Behind a robot's driving camera, water from a hose can strike the joint between case and lid. I'd like a shield there that also tidies up the back round the cable fittings.

Take the middle of the case's lower rear edge as the origin. The case's back is flat, 104 mm wide and 70 high. The lid above it is 12 mm thick and flush with the back; it must still lift off upward.

Four fittings screw into the case at 30 mm to either side, 31 and 57 mm up. Their hexagons are 15 mm across flats and 4 mm thick, and they seal on the case itself, so nothing may lie under them. A spanner must still grip them.

The case tilts, and its lower rear edge passes close over its bracket. No load but the jet; 60 a year.

The fittings must seat on the case, so the shield goes round them and not under them. A flat plate does it, laser-cut from 2 mm 6061 and anodised. At that thickness half of each 4 mm hexagon stands clear for the spanner.

The holes are 19 mm. A 15 mm hexagon measures 17.3 mm over its corners, so it turns freely, and 7 mm of plate remains between the upper and lower holes.

The plate is as wide as the case, 104 mm, and 79 mm high. It starts 3 mm above the case's lower edge, to keep that corner clear when the camera tilts, and ends level with the lid's top, so the joint lies 12 mm below its upper edge. It is glued to the case only. The lid can then slide up behind it, and there are no screw holes to seal.

The model, in CadQuery:

```python
"""Gland plate. Its y runs up, with the case's lower rear edge at y = 715, and its z runs toward the case, which it meets at z = 2."""

import cadquery as cq

CASE_OUT = 52
CASE_Z = (715, 785)
CASE_LID_T = 12
BACK_T = 2
CASE_GLANDS, GLAND_ROOM = [(s * 30, z) for z in (746, 772) for s in (1, -1)], 19  # the first fitting takes the camera's cable, and the third is a breather

y0, y1 = CASE_Z[0] + 3, CASE_Z[1] + CASE_LID_T

plate = (
    cq.Workplane("XY")
    .center(0, (y0 + y1) / 2)
    .rect(2 * CASE_OUT, y1 - y0)
    .extrude(BACK_T)
    .edges("|Z")
    .fillet(4)
)
plate = plate.cut(
    cq.Workplane("XY").pushPoints(CASE_GLANDS).circle(GLAND_ROOM / 2).extrude(BACK_T)
)  # the glands seat on the case itself

result = plate
```
